Design the short barrel between the swivelling elbow of a high-pressure nozzle and its exchangeable tip. All distances are along the jet from the tilt axis.

- Elbow: face at 20, with an M12 × 1 female thread 9.6 deep. A copper ring 12 × 16 × 1.5 seals there and needs 25 N m.
- Tip: its flange rests on the barrel's end at 62. Its spigot, 9.94 mm wide and 7 long, carries a 1.5 mm O-ring in a 7.6 mm groove.
- A hand-tight union collar with an M20 × 1.5 female thread holds the tip. It reaches back to 46.
- 15 L/min at 200 bar, proof 300 bar. The pressure pushes the tip off with about 1.6 kN.
- Drinking water, and knocks against tank walls.
- 200 a year.

Both ends are threads on one axis, so the barrel is turned from cold-drawn 304 bar with a 6 mm bore.

The M12 × 1 stud is 9.5 mm long, of which 8 mm enter the elbow after the copper ring. An undercut lets the 17 mm shoulder seat squarely on the 16 mm ring. The undercut is the weakest section: tightening to 25 N m pulls its 60 mm² with about 10 kN, or 170 MPa, which with the twist is near soft 304's yield. Pressure and knocks come on top, so soft bar won't do: the bar is ordered cold drawn, with a yield of at least 350 MPa, which leaves about 150 MPa for them.

At the front, a 10 mm seat, 7.5 mm deep, takes the spigot and squeezes its O-ring by 20%. Because the O-ring seals and not the thread, the collar needs no more than a hand. The M20 × 1.5 thread is 11.5 mm long and rises from the slimmer body by a short cone.

Two flats, 15 mm apart and 9 mm long, take the spanner for 25 N m. They end 1 mm behind the collar, so they stay reachable with the tip fitted.

The part in OpenSCAD (millimetres):

```openscad
// Nozzle pipe, turned from cold-drawn 304 bar with a yield of at least 350 MPa.

$fn = 96;

NOZZLE_THREAD = [12, 1];
UNION_THREAD = [20, 1.5];
ELBOW_ENDS = [-8.5, 20];
RING_T = 1.5;
PIPE_D = 17;
PIPE_END = 62;
SPANNER = 15;
FLATS_L = 9;
PIPE_FLATS = 36;

// The point at a distance from a on the way to b.
function towards(a, b, distance) = a + distance * (b - a) / norm(b - a);

// A turned profile, [diameter, z] or [diameter, z, chamfer] at each corner, as [radius, z] points.
function corners(profile) =
    let (plain = [for (c = profile) [c[0] / 2, c[1]]], n = len(profile))
    [for (k = [0 : n - 1])
        each len(profile[k]) == 2
            ? [plain[k]]
            : [for (step = [-1, 1]) towards(plain[k], plain[(k + step + n) % n], profile[k][2])]];

// What is milled off a round along z, to leave two spanner flats.
module flats(start, across_flats = SPANNER, length = FLATS_L) {
    for (side = [0, 1])
        mirror([side, 0, 0])
            translate([across_flats / 2, -across_flats, start])
                cube([across_flats / 2, 2 * across_flats, length]);
}

// lengths of the M12 x 1 stud and of the undercut in it
STUD_L = 9.5;
RELIEF = 2;
PIPE_START = ELBOW_ENDS[1] + RING_T;
PIPE_BORE = 6;
UNION_L = 11.5;
TIP_SPIGOT = 10;
TIP_IN = 7;
NOZZLE_PIPE = [
    [PIPE_BORE, PIPE_START - STUD_L],
    [NOZZLE_THREAD[0], PIPE_START - STUD_L, 0.7],
    [NOZZLE_THREAD[0], PIPE_START - RELIEF],
    [NOZZLE_THREAD[0] - 1.4, PIPE_START - RELIEF],
    [NOZZLE_THREAD[0] - 1.4, PIPE_START],
    [PIPE_D, PIPE_START, 0.3],
    [PIPE_D, PIPE_END - UNION_L - 1.5],
    [UNION_THREAD[0], PIPE_END - UNION_L],
    [UNION_THREAD[0], PIPE_END, 1],
    [TIP_SPIGOT, PIPE_END, 0.6],
    [TIP_SPIGOT, PIPE_END - TIP_IN - 0.5],
    [PIPE_BORE, PIPE_END - TIP_IN - 0.5]
];

module pipe() {
    difference() {
        rotate_extrude() polygon(corners(NOZZLE_PIPE));
        flats(PIPE_FLATS);
    }
}

pipe();
```
